Three tie rods pull the two carrier plates of a robot reducer together; we need 6,000 a year. Measure along the rod's own axis, with z = 0 midway between the plates.

The output plate has a Ø18 recess from its face at z = -38 down to a seat at z = -32, and a Ø12.2 hole beyond, whose edge is chamfered 0.5. The hole continues through a sleeve that ends at z = 25.2. From the other plate an M8 bolt, seated at z = 36, reaches down to z = 6.

The pull is 30 kN, steady, with some bending from the plates when the arm tilts. That bending is greatest at the two seats and falls off toward the middle, and the bolt's thread should be kept away from it. The rod must not turn or drop out during assembly, yet the workshop has to be able to remove it. Nothing may stand above the output face.

A headed rod does this: the head takes the pull on the plate's seat, and the far end takes the bolt. It is turned from 42CrMo4 and tempered. The weakest section is the Ø12 shank around the M8 thread, 62.8 mm² in area, so 30 kN gives about 480 MPa.

The head is ground to Ø18.01, a light press in its Ø18 recess, which holds the rod during assembly. It ends at z = -37.8, just below the face. An M8 thread in it takes a puller.

The shank has 0.1 of clearance a side, so it only pulls and leaves the shear to others. It ends at z = 18, well inside the sleeve, which brings the joint with the bolt nearer the middle, where the bending is less. The thread is 15 deep and gives the bolt 12 mm of engagement. The root under the head is R0.5, within the seat's chamfer.

CAD program (CadQuery, mm):

```python
"""Carrier post."""

import cadquery as cq

EDGE, SMALL_EDGE = 0.5, 0.3  # lead-in on bores, seats and shaft ends
TAP_DRILL = {5: 4.2, 6: 5, 8: 6.8, 12: 10.2}
RUN_OUT = 4  # drilled beyond a blind thread
POST_RECESS_D = 18
POST_END = -37.8
POST_THREAD = 8
POST_D = 12
POST_SEAT = -32
POST_TOP = 18
POST_THREAD_DEPTH = 15
POST_ROOT_R = 0.5
CARRIER_TIGHT = 0.01  # interference of the head in its recess: light, so that a puller can draw the post out
POST_HEAD_D = POST_RECESS_D + CARRIER_TIGHT

post = (
    cq.Workplane("XZ")
    .polyline([
        (0, POST_END),
        (POST_HEAD_D / 2, POST_END),
        (POST_HEAD_D / 2, POST_SEAT),
        (POST_D / 2, POST_SEAT),
        (POST_D / 2, POST_TOP),
        (0, POST_TOP),
    ])
    .close()
    .revolve(360, (0, 0, 0), (0, 1, 0))
)
post = post.edges(cq.selectors.RadiusNthSelector(0)).edges("<Z").fillet(POST_ROOT_R)

# one thread for the bolt, and one in the head to draw the post out
for end in (">Z", "<Z"):
    post = post.faces(end).workplane(origin=(0, 0, 0)).hole(POST_THREAD, POST_THREAD_DEPTH)
    post = post.faces(end).workplane(origin=(0, 0, 0)).hole(TAP_DRILL[POST_THREAD], POST_THREAD_DEPTH + RUN_OUT)

post = post.faces(">Z").edges().chamfer(EDGE)
post = post.faces("<Z").edges(cq.selectors.RadiusNthSelector(0)).chamfer(EDGE)
post = post.edges(cq.selectors.RadiusNthSelector(-1)).chamfer(SMALL_EDGE)

result = post
```
